The disc of a tool magazine turns on a fixed, upright axle. Design that axle; heights are from the top of the base plate.

- The base is 20 mm thick. A 50 mm bore in it, 8.5 mm deep and chamfered 0.5 mm at its mouth, sets the axis, and its underside can be reached.
- Two 7208 bearings (40 x 80 x 18 mm) sit back to back at 26 to 44 mm and 68 to 86 mm, with a spacer between. Their inner rings are 52.9 mm across outside.
- An M40 x 1.5 lock nut, 14 mm high, clamps the inner rings from above.
- The hub is lowered on with its bearings and a 60 mm lip seal in place. The lip runs at 18 mm.
- The hub's foot turns at 15 mm, and a closed cap lies at 105 mm.
- One-sided loading tilts the disc with 131 N m.
- 200 are needed a year.

The axle must hold two bearings and a seal true to one axis, and pass 131 N m into the base. I turn it from C45 and grind spigot, seal land and journal between centres, so that all three run true.

The journal is 40.01 mm. Under the tilt its weakest section is the relief groove at the shoulder, 39.4 mm across: 131,000 x 32 / (π x 39.4³) = 22 N/mm². 

The shoulder is 50 mm across and stands 1 mm above the wider seal land, so it touches only the inner ring. The land's top tapers to 58 mm, which leads the seal's lip on from above.

The flange, 110 x 12 mm, stays 3 mm under the turning hub. Six M8 threads on an 88 mm circle take screws from below; the tilt puts 2 x 131 / (6 x 0.044) = 1.0 kN on the worst one.

The model, in build123d:

```python
"""Axle. z = 0 is the underside of the base plate, 20 mm below the top from which the brief counts its heights."""

from math import radians, tan
from build123d import *

FINE = 1.5  # pitch of the large fine threads
SLIP = 0.02
RELIEF_W = 2
RELIEF_DEPTH = 0.3
EDGE = 0.5  # chamfer of a turned rim
FLOOR = 20
AXLE_SPIGOT, AXLE_BOTTOM, AXLE_FLANGE, AXLE_FLANGE_TOP, AXLE_SCREW_R = 50, 12, 110, 32, 44
BEARING_BORE = 40
BEARING_W = 18
LOWER_SEAT = 64
UPPER_SEAT = 88
INNER_ABUTMENT = 5
JOURNAL = BEARING_BORE + 0.01
SEAL_D = 60
LOCK_NUT_H = 14
CENTRE_HOLE = 6
AXLE_SHOULDER, NUT_SEAT = LOWER_SEAT - BEARING_W, UPPER_SEAT + BEARING_W
AXLE_TOP = NUT_SEAT + LOCK_NUT_H + 3
DOWN = (Align.CENTER, Align.CENTER, Align.MAX)
Z = Vector(0, 0, 1)


def facing(point, way, x_dir=None):
    """A place whose z points along way."""
    return Plane(origin=point, z_dir=way, x_dir=x_dir).location


def circle(r, z, angles=range(0, 360, 60), way=Z):
    return [Rot(0, 0, a) * facing((r, 0, z), way) for a in angles]


def half_section(*points, plane=Plane.XZ):
    with BuildSketch(plane) as section:
        Polygon(*points, align=None)
    return section.sketch


def bore(d, depth):
    Cylinder(d / 2, depth, align=DOWN, mode=Mode.SUBTRACT)


def recess(inner, outer, low, high):
    """A square groove about z."""
    add(Solid.revolve(half_section((inner, low), (outer, low), (outer, high), (inner, high)).face(), 360, Axis.Z), mode=Mode.SUBTRACT)


def rims(builder, *diameters):
    """The circular edges of these diameters."""
    return [e for e in builder.edges().filter_by(GeomType.CIRCLE) if any(abs(2 * e.radius - d) < 0.001 for d in diameters)]


def threaded_end(d, pitch, shoulder, tip):
    """Outline of an outside thread from its shoulder to the axis: relief, run-in, crest and chamfer."""
    depth, s = round(0.7 * pitch, 1), 1 if tip > shoulder else -1
    root, relief = d / 2 - depth, shoulder + s * max(1.5 * pitch, 2)
    return (root, shoulder), (root, relief), (d / 2, relief + s * depth), (d / 2, tip - s * depth), (root, tip), (0, tip)


r, spigot, flange, land = JOURNAL / 2, (AXLE_SPIGOT - SLIP) / 2, AXLE_FLANGE / 2, SEAL_D / 2
with BuildPart() as axle:
    revolve(half_section(
        (0, AXLE_BOTTOM), (spigot - 1, AXLE_BOTTOM), (spigot, AXLE_BOTTOM + 1), (spigot, FLOOR), (flange, FLOOR), (flange, AXLE_FLANGE_TOP),
        (land, AXLE_FLANGE_TOP), (land, AXLE_SHOULDER - 3.5), (land - 1, AXLE_SHOULDER - 1), (r + INNER_ABUTMENT, AXLE_SHOULDER - 1), (r + INNER_ABUTMENT, AXLE_SHOULDER),
        (r, AXLE_SHOULDER), (r, NUT_SEAT - 3), (r - 0.4, NUT_SEAT - 2), *threaded_end(BEARING_BORE, FINE, NUT_SEAT - 2, AXLE_TOP)), Axis.Z)
    chamfer(rims(axle, AXLE_FLANGE), EDGE)
    for seat, z in ((r, AXLE_SHOULDER), (land, AXLE_FLANGE_TOP)):
        recess(seat - RELIEF_DEPTH, seat, z, z + RELIEF_W)
    with Locations(Pos(0, 0, AXLE_TOP), facing((0, 0, AXLE_BOTTOM), -Z)):  # it is ground between these centres
        Cone(0, CENTRE_HOLE / 2, CENTRE_HOLE / 2 / tan(radians(30)), align=DOWN, mode=Mode.SUBTRACT)
    with Locations(*circle(AXLE_SCREW_R, AXLE_FLANGE_TOP)):
        bore(8, AXLE_FLANGE_TOP - FLOOR)

result = axle.part
```
